The lifting deck's frame is welded from 4 mm stainless tube, and its 40 × 40 mm rails, their corners rounded to 8 mm, are screwed to eight columns: four over ball screws, four over guide posts. Welding leaves the tubes bowed, yet all eight columns need to meet the frame in one plane. Design the piece between tube and column.

Datum is the column's axis, which lies on the tube's centre line. Columns are 60 mm across. Each is held by two screws with 6 mm shanks, 47 mm apart along the tube. At the ball screws, a 20 mm screw tip rises through into the tube when the deck is down. The piece may be at most 8 mm thick. The lift's peak can put 8 kN on one column. The frame is passivated after welding. That makes 480 a year, and I'd like one part for all positions.

Straightening a welded frame is slow, so each pad carries spare metal instead. I laser-cut it 6 mm thick from stainless 304, the tube's own material, and weld it under the tube. All eight are then faced to 5 mm in one set-up. That single cut puts the columns in one plane, as long as the tubes have moved by less than 1 mm.

The pad is 62 × 36 mm: 1 mm beyond the column at each end, and 2 mm inside the tube on each side. The tube's rounded corners leave its underside flat over only 24 mm, so the pad's long edges stand 2.7 mm off it. I therefore weld across the pad's two ends, which lie on the flat. The central hole is 23 mm, so a ball screw's tip passes with 1.5 mm all round. The guide positions don't need it, but one part then serves everywhere.

The two screw holes are 7 mm for 6 mm shanks. They are drilled after facing, so their spacing doesn't depend on weld shrinkage. Between them and the central hole 8.5 mm of steel remain.

The model, in CadQuery:

```python
"""Lift pad. Its z points down from the rail."""

import cadquery as cq

TIP_HOLE = 23
LIFT_PAD, LIFT_PAD_HOLE = (62, 36, 5), 7  # faced in one plane and drilled after welding
NUT_PCD = 47
SLEEVE_SCREWS = [(0, NUT_PCD / 2), (0, -NUT_PCD / 2)]

pad = (
    cq.Workplane("XY")
    .box(LIFT_PAD[1], LIFT_PAD[0], LIFT_PAD[2], centered=(True, True, False))
    .edges("|Z")
    .fillet(6)
    .faces(">Z")
    .workplane(origin=(0, 0, 0))
    .hole(TIP_HOLE)
    .pushPoints(SLEEVE_SCREWS)
    .hole(LIFT_PAD_HOLE)
)

result = pad
```
